A tilting bench top is locked by a hand lever on an M8 screw, which clamps a steel plate against the outer face of a post. The post's wall is too thin for a thread. Depths are from that outer face.

- The post is 22 mm square tube with 1.5 mm walls. It has an 11 mm hole in the outer wall and a 13 mm hole in line with it in the inner wall.
- The plate must lie flat on the post.
- The screw reaches 22.5 mm deep. Its thread runs out 1.4 mm below the face, and it goes up to 0.9 mm deeper as the plate wears. Above the thread, a 90 degree cone seats in a 12.4 mm detent of the plate, and narrows to 8 mm at 0.3 mm outside the face.
- A hard pull on the lever gives up to 3 kN along the screw, outward on the post.
- Two per bench, 100,000 a year, in damp garages.

The screw pulls outward, so the bush should bear on the inside of the outer wall and not hang on a weld. It goes in through the 13 mm hole. Its 12.7 mm body stops with a shoulder behind the outer wall, and a 10.9 mm spigot centres it in the 11 mm hole. 3 kN on the ring between 11 and 12.7 mm is about 95 MPa.

The spigot is 1.4 mm long in a 1.5 mm wall, so it stays below the face and the plate lies flat. The body is 23.5 mm long and stands 3 mm out of the inner wall, where it is welded.

The M8 thread starts behind a counterbore of 9 x 3.5 mm. That clears the screw's run-out as it moves deeper with wear, and also its cone, which is 9 mm wide at the spigot's end only after the full 0.9 mm. The bush is headed from C10C wire, which also welds well, then drilled and tapped, and is zinc plated with the post.

The part in CadQuery (millimetres):

```python
"""Tilt bush. Stands in both walls of the post and backs the outer one, so that it holds the tilt screw right at the plate.
z = 0 is the shoulder, 1.5 mm below the post's outer face, and +z points into the post."""

import cadquery as cq

BUSH_D = 12.7
BUSH_L = 23.5
SPIGOT_D = 10.9
SPIGOT_L = 1.4
BUSH_RELIEF_D, BUSH_RELIEF_L = 9, 3.5  # clears the tilt screw's cone and thread run-out as the detents bed in

bush = (
    cq.Workplane("XY")
    .circle(BUSH_D / 2)
    .extrude(BUSH_L)
    .faces(">Z")
    .edges()
    .chamfer(0.3)
    .faces("<Z")
    .workplane()
    .circle(SPIGOT_D / 2)
    .extrude(SPIGOT_L)
    .faces("<Z")
    .workplane()
    .cboreHole(8, BUSH_RELIEF_D, BUSH_RELIEF_L)  # M8
)

result = bush
```
